The wire clamps of our coil winder ride on a carriage that slides 60 mm forward on two shafts. Two aluminium uprights, 508 mm apart and 54 mm deep, stand in its middle. An upper bar already ties them. I need a second tie at their lower ends, with its axis 92 mm below the upper bar's fixing axis. The machine's table lies 119 mm below that same axis.

Each upright belongs to a wing that hangs on one screw in its shaft's end, so it can turn about the shaft. The clamps weigh an estimated 130 N, half on each side, and act 97 mm outside the shafts. That presses the lower ends together with 65 x 97 / 92 = 69 N.

Cut wire ends fall past the bar in an ordinary workshop. We build 150 machines a year, with one bar in each.

The bar has to keep two uprights 508 mm apart against 69 N, so it is a plain strut. I square it from 6061 bar, 16 x 16 x 508 mm, and anodise it.

Strength does not set the section. A 16 mm square of this length buckles only at π² x 69,000 x 5,460 / 508² = 14 kN. The fixing sets it: one M6 thread in the middle of each end leaves 5 mm of metal all round. The screws come through the uprights and hold in 13 mm of thread, about twice their diameter, which suits aluminium.

One screw an end is enough, because the upper bar takes the other half of the turning couple. Both end faces are milled square, as they set the distance between the uprights. Two 5 mm cross holes lie 224 mm either side of the middle.

CAD program (FreeCAD, mm):

```python
"""Lower crossbar."""

import FreeCAD as App
import Part
from FreeCAD import Vector


def pm(half, centre=0):
    return (centre - half, centre + half)


def mid(span):
    return (span[0] + span[1]) / 2


def size(span):
    return span[1] - span[0]


PITCH = {3: 0.5, 4: 0.7, 5: 0.8, 6: 1, 8: 1.25, 10: 1.5, 16: 2}
UPRIGHT_X, UPRIGHT_Y, UPRIGHT_Z = (254, 266), (300, 354), (689, 797)
CROSSBAR_X = pm(UPRIGHT_X[0])
CROSSBAR_Y = (338, UPRIGHT_Y[1])
LOWER_CROSSBAR_Z = (UPRIGHT_Z[0], 705)
CROSSBAR_NECK_X = (217, 224)


def screw_hole(d, length, grip, at, way):
    """Thread two pitches past the tip, and the tap drill two pitches further."""
    tapped_to = length - grip + 2 * PITCH[d]
    inward = way * -1
    thread = Part.makeCylinder(d / 2, tapped_to, at, inward)
    drill = Part.makeCylinder((d - PITCH[d]) / 2, tapped_to + 2 * PITCH[d], at, inward)
    return [thread, drill]


y, z = mid(CROSSBAR_Y), mid(LOWER_CROSSBAR_Z)
bar = Part.makeBox(
    size(CROSSBAR_X), size(CROSSBAR_Y), size(LOWER_CROSSBAR_Z),
    Vector(CROSSBAR_X[0], CROSSBAR_Y[0], LOWER_CROSSBAR_Z[0]),
)

cuts = []
for x, way in zip(CROSSBAR_X, (Vector(-1, 0, 0), Vector(1, 0, 0))):
    cuts += screw_hole(6, 25, size(UPRIGHT_X), Vector(x, y, z), way)
for x in pm(CROSSBAR_NECK_X[1]):
    cuts.append(Part.makeCylinder(5 / 2, size(CROSSBAR_Y), Vector(x, CROSSBAR_Y[0], z), Vector(0, 1, 0)))

# A piece drawn from the machine's sizes gets its origin in the middle of its underside; datum is where that lies in the machine.
datum = Vector(mid(CROSSBAR_X), y, LOWER_CROSSBAR_Z[0])
result = bar.cut(cuts).removeSplitter().translated(datum * -1)
Part.show(result)
```
